Where cables leave the electronics bay in a drone's tail, they pass along an open channel in the cast frame. The channel has to be stopped up against mist and wash water, once on the left and once on the right.

- Channel: 72.05 mm high at its floor, opening by 1° on each side, 34.5 mm deep, with sharp corners. A cover wall closes it 0.3 mm beyond its edge.
- Cables on each side: one bundle of about 15 mm to the front arm and one to the rear arm. Each is two 16 mm² silicone leads side by side with a 3 mm data cable; the rear arm's has five thin leads more.
- In addition, on the left a 7 mm round cable; on the right two 1.4 mm antenna cables, taped together.
- The cables must not chafe on the casting.
- Crop chemicals, 0 to 45 °C.
- 60,000 a year.

This is a flat plug with holes, so I cut it from 10 mm rubber sheet by water jet. A steel-rule die would dish the edges of solid rubber this thick, and distort the small hole and the narrow walls. There is no mould to pay for.

The rubber is solid silicone, which stands water and weather and bonds to silicone sealant. EPDM stands them too, but the sealant doesn't hold on it reliably, and hardly anything else sticks to the silicone leads.

The outline follows the channel with 0.05 mm to spare on each side, so that it can be glued in with neutral silicone. Its corners are sharp, like the channel's; rounded by 2 mm, they would leave a gap of 0.8 mm in each corner.

It stands 0.3 mm proud of the channel's edge and only just meets the cover wall. Nothing squeezes it there, so the rubber alone doesn't make this joint tight. Once the cover is on, a 3 mm bead of neutral silicone is run along the wall, from one side of the channel to the other and into both corners. It has to be cut before the cover comes off again.

Two 15 mm holes take the arm bundles. They are staggered in depth, which leaves 5.6 mm of rubber between them and nearly 4 mm toward the cover. The third hole is 6.8 mm and grips the 7 mm cable.

The arm bundles are not round, though. Two leads of 7.5 mm fill only half of a 15 mm hole, and even with the thin cables 70 to 80 mm² stays open in each. Left open, that would let mist and water through. So once the cables are in, the gaps are filled with neutral silicone, worked in between the leads over the full 10 mm.

The outline is symmetric and the holes go straight through, so one part fits both sides. The price is paid on the right: two thin antenna cables don't fill a 6.8 mm hole, and the tape has to be built up there. I would look at that spot and at the arm bundles first in the spray test.

The part in build123d (millimetres):

```python
"""Cable seal, of solid silicone rubber. It fills the rear frame's channel and grips the cables that leave the tail.

x runs along the cables and z up. y is the depth, from the middle of the frame's 3 mm web: the channel's floor is at y = 1.5.
"""

import math
from build123d import *

DRAFT = 1.0
FORK_GAP = 72
WEB = 3
FRAME_WAIST = 36
BAY_PLAY = 0.3
SEAL_T = 10
SEAL_HOLES = [(20, 21, 15), (25, 1, 15), (16, -20, 6.8)]  # the wide ones are filled with neutral silicone round the arm bundles


def sin(angle):
    return math.sin(math.radians(angle))


def tan(angle):
    return math.tan(math.radians(angle))


X, Y, Z = Vector(1, 0, 0), Vector(0, 1, 0), Vector(0, 0, 1)
HERE = Location()
ADD = Mode.ADD
CUT = Mode.SUBTRACT


def spot(frame, *point):
    return (frame * Pos(*point)).position


def way(frame, direction):
    return spot(frame, Vector(direction)) - frame.position


def seat(point, out):
    """The frame at point whose z looks along out."""
    return Plane(point, z_dir=out).location


def doubled(half, about="u"):
    """A symmetric outline from its half."""
    return half + [(-u, v, *r) if about == "u" else (u, -v, *r) for u, v, *r in half[::-1]]


def corner(before, point, after, radius):
    """Start, middle, end and centre of the arc that rounds a corner."""
    a, b = (before - point).normalized(), (after - point).normalized()
    half, inward = a.get_angle(b) / 2, (a + b).normalized()
    centre = point + inward * (radius / sin(half))
    return point + a * (radius / tan(half)), centre - inward * radius, point + b * (radius / tan(half)), centre


def sketch(outline, axis="Z", level=0, inset=0):
    """The face inside an outline of (u, v) or (u, v, corner radius), square to an axis."""
    place = {"X": lambda p: Vector(level, p.X, p.Y), "Y": lambda p: Vector(p.X, level, p.Y), "Z": lambda p: Vector(p.X, p.Y, level)}[axis]
    points, count = [Vector(*p[:2]) for p in outline], len(outline)
    sense = math.copysign(1, sum(points[k - 1].cross(points[k]).Z for k in range(count)))
    normals = [Z.cross(points[k] - points[k - 1]).normalized() * sense for k in range(count)]
    turns = list(zip(normals, normals[1:] + normals[:1]))
    points = [p + (a + b) * (inset / (1 + a.dot(b))) for p, (a, b) in zip(points, turns)]
    stops = []
    for k, (given, (a, b)) in enumerate(zip(outline, turns)):
        radius = given[2] - inset * sense * math.copysign(1, a.cross(b).Z) if given[2:] and given[2] else 0
        stops.append([place(p) for p in (corner(points[k - 1], points[k], points[(k + 1) % count], max(radius, 0.3))[:3] if radius else [points[k]])])
    edges = []
    for before, here in zip(stops[-1:] + stops, stops):
        edges += [Edge.make_line(before[-1], here[0])] if (before[-1] - here[0]).length > 1e-5 else []
        edges += [Edge.make_three_point_arc(*here)] if here[1:] else []
    return Face(Wire(edges))


def prism(outline, axis, start, end, draft=0, mode=ADD, at=HERE, inset=0):
    """An extrusion that narrows by draft from start to end."""
    if not draft:
        return extrude(at * sketch(outline, axis, start, inset), end - start, way(at, {"X": X, "Y": Y, "Z": Z}[axis]), mode=mode)
    return loft([at * sketch(outline, axis, level, inset + abs(level - start) * tan(draft)) for level in (start, end)], ruled=True, mode=mode)


def turned(profile, at=HERE, mode=ADD):
    """A profile of (r, z) revolved about z."""
    return revolve(at * sketch(profile, "Y"), Axis(at.position, way(at, Z)), mode=mode)


def peg(start, along, d, length, draft=0, mode=ADD):
    return turned([(0, 0), (d / 2, 0), (d / 2 - length * tan(draft), length), (0, length)], seat(start, along), mode)


def hole(start, along, d, depth, draft=0):
    return peg(start, along, d, depth, draft, CUT)


SEAL_OUTLINE = doubled([(y, FORK_GAP / 2 + y * tan(DRAFT) - 0.05) for y in (WEB / 2, FRAME_WAIST + BAY_PLAY)], "v")  # sharp corners, like the channel's

with BuildPart() as seal:
    prism(SEAL_OUTLINE, "X", -SEAL_T / 2, SEAL_T / 2)
    for y, z, d in SEAL_HOLES:
        hole((-SEAL_T / 2, y, z), X, d, SEAL_T)

result = seal.part
```
